- Closes the front of a servo motor, carries its fixed bearing and bolts the 29 kg motor to a machine.
- Datum: the mounting face; sizes run rearwards.
- Machine: 180 mm square face, pilot 114.3 h7 standing 4 forward, four M12 screws on a 200 circle at the corners.
- Bearing 90 x 23, front face at 7. A ring plate behind it is held by six M4 screws on a 122 circle, the first at 30 degrees.
- Shaft seal 60 x 7, from -3.5 to 3.5.
- Shaft 40, with a circlip from 5.25 to 7 that sweeps a 51 circle. It goes in from the front, before the seal.
- Motor housing: face at 18, bore 165, eight M8 threads at (±46, ±80) and (±80, ±46). The joint must keep out water jets.
- Loads: 2,030 N across the bearing, 800 N along it, 67 N m.
- Winding and rotor begin 39 behind the datum.
- 3,000 a year.

The mounting screws clamp the corners, so these stay solid through the full 18 mm. Metal that thick turns porous in pressure die casting; gravity die casting in A356 feeds it properly.

The middle is cored to a 5 mm web; three recesses in the pilot's face, 2 mm deep, leave 3 mm of it. A boss with a 4 mm wall holds the bearing, six ribs tie it to the rim, and twelve small pads widen the face that the bearing stops on. The keeper's screws enter bosses on the line of the six ribs.

Pilot, seal seat, bearing seat and rear spigot are turned, because they must run true to the shaft. The spigot is 7 mm long and has a groove for a 2 mm O-ring. The eight M8 heads sink 8.5 mm into the front, so an 8 mm head stays 0.5 mm below the mounting face. The outer walls have 1 degree of draft, the cored rim and the ribs 2.

CAD program (CadQuery, mm):

```python
"""Front flange."""

from math import cos, radians, sin, tan
import cadquery as cq

FRAME = 180
CORNER_D = 233
FLANGE_T = 18
PILOT_D, PILOT_H = 114.3, 4  # 180 mm servo flange: pilot 114.3 h7, four holes on PCD 200
MOUNT_PCD, MOUNT_D = 200, 13.5
RECESS_R, RECESS_DEPTH, RECESS_RIB = (34.5, 44.5), 2, 12
TIE_X, TIE_Y = 46, 80
TIES = [(sx * a, sy * b) for a, b in ((TIE_X, TIE_Y), (TIE_Y, TIE_X)) for sx in (1, -1) for sy in (1, -1)]
TIE_HOLE = 9
TIE_SINK_D = 14.5
TIE_SINK = 8.5
DRAFT, CORE_DRAFT, LEAD_IN = 1, 2, 0.5
STATOR_D = 165
SPIGOT_L = 7
SPIGOT_WALL = 4
SPIGOT_PLAY = 0.01
RING_GROOVE_W = 2.8
RING_GROOVE_DEPTH = 1.5
RING_LAND = 1.8
WEB_T = 5
RIB_T = 4
FRONT_BEARING, AT_FRONT_BEARING = (40, 90, 23), 7  # 6308: bore, outside, width
SEAL_D, SEAL_W, SEAL_STOP_D, AT_SEAL, RELIEF_D = 60, 7, 55, -3.5, 80
AT_KEEPER = AT_FRONT_BEARING + FRONT_BEARING[2]
AT_BOSS = AT_KEEPER - 0.15  # the bearing stands proud of its boss, so that the keeper nips the outer ring
KEEPER_PCD = 122
KEEPER_TAP = 12
KEEPER_COUNT = 6


def level(z):
    return cq.Workplane("XY", origin=(0, 0, z))


def slope(length, angle):
    return length * tan(radians(angle))


def polar(r, angle):
    return r * cos(radians(angle)), r * sin(radians(angle))


def circle_of(pcd, count, start=0):
    return [polar(pcd / 2, start + 360 * k / count) for k in range(count)]


def turned(points):
    """Revolves a half section, given as (radius, z), about the z axis."""
    return cq.Workplane("XZ").polyline(points).close().revolve(360, (0, 0, 0), (0, 1, 0))


def tap_drill(d):
    return round(d - THREAD_PITCH[d], 1)


def drill_depth(d, thread):
    """Depth at full diameter of the core hole under a blind thread."""
    return thread + 1.6 * THREAD_PITCH[d]


def tapped(d, thread, at, plane):
    """Blind tapped holes that enter against the workplane's normal."""
    core, depth = tap_drill(d), drill_depth(d, thread)
    hole = turned([(0, 0), (d / 2, 0), (d / 2, -thread), (core / 2, -thread), (core / 2, -depth),
                   (0, -depth - slope(core / 2, 20))]).val()
    return plane.pushPoints(at).eachpoint(lambda loc: hole.moved(loc), True)


def facing_front(z):
    """A workplane at z whose normal points to -z; y stays up."""
    return cq.Workplane(cq.Plane((0, 0, z), (-1, 0, 0), (0, 0, -1)))


THREAD_PITCH = {3: 0.5, 4: 0.7, 5: 0.8, 6: 1, 8: 1.25}


def spigot_outside(bore, face, way):
    """Half section of a spigot with its O-ring groove, from the joint face to the tip."""
    r, groove = (bore - SPIGOT_PLAY) / 2, bore / 2 - RING_GROOVE_DEPTH
    steps = [(r, 0), (r, RING_LAND), (groove, RING_LAND), (groove, RING_LAND + RING_GROOVE_W), (r, RING_LAND + RING_GROOVE_W),
             (r, SPIGOT_L - LEAD_IN), (r - LEAD_IN, SPIGOT_L)]
    return [(radius, face + way * z) for radius, z in steps]


def ribs(plane, inner, outer, height, count, start=0):
    """Drafted radial ribs that stand on the plane."""
    return (
        plane.polarArray((inner + outer) / 2, start, 360, count)
        .rect(outer - inner, RIB_T)
        .extrude(height, taper=CORE_DRAFT)
    )


FLANGE_RIM = STATOR_D / 2 - SPIGOT_WALL + 0.5
FRONT_BOSS = FRONT_BEARING[1] / 2 + SPIGOT_WALL
KEEPER_SCREWS = circle_of(KEEPER_PCD, KEEPER_COUNT, 30)
MOUNT_HOLES = circle_of(MOUNT_PCD, 4, 45)


def flange_bore():
    """Half section of the seal's seat, its stop, and the bearing's seat."""
    seat, stop = FRONT_BEARING[1] / 2, AT_SEAL + SEAL_W
    return [(SEAL_D / 2 + LEAD_IN, -PILOT_H), (SEAL_D / 2, AT_SEAL), (SEAL_D / 2, stop), (SEAL_STOP_D / 2, stop), (SEAL_STOP_D / 2, AT_FRONT_BEARING),
            (seat, AT_FRONT_BEARING), (seat, AT_BOSS - LEAD_IN), (seat + LEAD_IN, AT_BOSS)]


tip, floor, seat = FLANGE_T + SPIGOT_L, WEB_T - PILOT_H, FRONT_BEARING[1] / 2

flange_outline = cq.Sketch().rect(FRAME, FRAME).circle(CORNER_D / 2, mode="i").vertices().fillet(6)
flange = facing_front(FLANGE_T).placeSketch(flange_outline).extrude(FLANGE_T, taper=DRAFT)
flange = flange.union(turned([(0, -PILOT_H), (PILOT_D / 2 - LEAD_IN, -PILOT_H), (PILOT_D / 2, LEAD_IN - PILOT_H), (PILOT_D / 2, 0), (0, 0)]))
flange = flange.union(turned([(0, FLANGE_T), *spigot_outside(STATOR_D, FLANGE_T, 1), (0, tip)]))

# the ears stay solid under their bolts; the cored middle has bosses for seal, bearing and keeper, ribs, and twelve pads that the bearing stops on
core = (
    turned([(0, floor), (PILOT_D / 2 - 4, floor), (PILOT_D / 2 - 2, WEB_T), (FLANGE_RIM - slope(tip - WEB_T, CORE_DRAFT), WEB_T), (FLANGE_RIM, tip), (0, tip)])
    .edges("%CIRCLE")
    .edges(cq.selectors.RadiusNthSelector(-2))
    .fillet(2)
)
flange = flange.cut(core)
flange = flange.union(turned([(seat - 2.4, floor), (FRONT_BOSS + slope(AT_BOSS, DRAFT), floor), (FRONT_BOSS, AT_BOSS), (seat, AT_BOSS), (seat, AT_FRONT_BEARING), (seat - 2.1, AT_FRONT_BEARING)]))
seal_boss = (SEAL_D + 7) / 2
flange = flange.union(turned([(0, floor), (seal_boss + slope(WEB_T - floor, CORE_DRAFT), floor), (seal_boss, WEB_T), (0, WEB_T)]))
flange = flange.union(ribs(level(floor), RELIEF_D / 2, seat, AT_FRONT_BEARING - floor, 12, 15))
flange = flange.union(ribs(level(floor), seat + 1, FLANGE_RIM + 1, FLANGE_T - floor - 2, KEEPER_COUNT, 30))
flange = flange.union(
    level(WEB_T)
    .pushPoints(KEEPER_SCREWS)
    .circle(4 + slope(AT_BOSS - WEB_T, DRAFT))
    .extrude(AT_BOSS - WEB_T, taper=DRAFT)
)
flange = flange.cut(turned([(0, -PILOT_H), *flange_bore(), (0, AT_BOSS)]))

# three curved recesses in the pilot
recesses = (
    cq.Sketch()
    .circle(RECESS_R[1])
    .circle(RECESS_R[0], mode="s")
    .parray(RECESS_R[0], 0, 360, 3)
    .rect(RECESS_R[1], RECESS_RIB, mode="s")
    .reset()
    .vertices()
    .fillet(1.5)
)
flange = flange.cut(
    cq.Workplane(cq.Plane((0, 0, -PILOT_H), (0, -1, 0), (0, 0, 1)))
    .placeSketch(recesses)
    .extrude(RECESS_DEPTH, taper=10)
)

flange = (
    flange.copyWorkplane(facing_front(0))
    .pushPoints(MOUNT_HOLES)
    .cskHole(MOUNT_D, MOUNT_D + 2 * LEAD_IN, 90)
)
flange = (
    flange.copyWorkplane(facing_front(0))
    .pushPoints(TIES)
    .cboreHole(TIE_HOLE, TIE_SINK_D, TIE_SINK)
)
flange = flange.cut(tapped(4, KEEPER_TAP, KEEPER_SCREWS, level(AT_BOSS)))

result = flange
```
